Under the forearm of a robot arm is a window through which the wiring is reached. The piece wanted closes it and carries two outlets for the tool: an electric socket and an air union.

Datum: the window's centre, with x along the forearm and y across.

- The window is 74 × 36 mm with round ends, centred at x = ±19. A foam seal round it reaches 21.3 mm from those two centres.
- The flat land has four M3 threads at x = ±31.5, y = ±21.65.
- Both outlets have M12 bodies that reach 9 mm behind a 16 mm collar. Their nuts are 15 mm across flats and 3 mm thick, and must pass through the window.
- The padding outside is open from x = −10 to 43 and 35 mm either side; elsewhere it lies at least 5 mm above the land.
- Plugs are pulled by hand with up to 100 N.
- Indoors, wiped daily. Needed: 200 a year.

A flat plate is enough, so it is laser cut from 5052-H32 sheet with every hole in the same cut.

It is 3 mm thick. With its nut it uses 6 of the 9 mm of thread on each outlet. A 100 N pull between screws 43 mm apart gives about 1080 N mm. Over the 6.8 + 14.9 mm of metal beside the outer outlet's hole that is some 33 MPa, low for this alloy.

The outline repeats the window's shape with 29 mm ends, making it 96 × 58 mm. It covers the seal and leaves 2.3 mm of metal outside the 3.4 mm screw holes.

The two 12.2 mm outlet holes lie on the centre line at x = 8 and 27. At 19 mm apart, the nuts, 17.3 mm across corners, clear each other by 1.7 mm. The outer one still passes the window's end at x = 37.

The part in CadQuery (millimetres):

```python
"""Outlet plate. The window's centre lies at x = 315 here; z = 0 is the face that lies on the land."""

import math
import cadquery as cq

CLEAR = {3: 3.4, 4: 4.5, 5: 5.5, 6: 6.6, 8: 9, 10: 11}


def polar(r, angle, at=(0, 0)):
    return at[0] + r * math.cos(math.radians(angle)), at[1] + r * math.sin(math.radians(angle))


OUTLET_PLATE, OUTLET_THICK, TOOL_SOCKET, AIR_OUTLET = ((296, 0, 29), (334, 0, 29)), 3, (323, 0), (342, 0)
OUTLET_SCREWS = [polar(c[2] - 4, way * angle, c) for c, angle in zip(OUTLET_PLATE, (120, 60)) for way in (1, -1)]

(x1, _, r), (x2, _, _) = OUTLET_PLATE

plate = (
    cq.Workplane("XY")
    .moveTo((x1 + x2) / 2, 0)
    .slot2D(x2 - x1 + 2 * r, 2 * r)
    .extrude(OUTLET_THICK)
    .faces(">Z")
    .workplane(origin=(0, 0, 0))
    .pushPoints(OUTLET_SCREWS)
    .hole(CLEAR[3])
    .pushPoints([TOOL_SOCKET, AIR_OUTLET])
    .hole(12.2)
)

result = plate
```
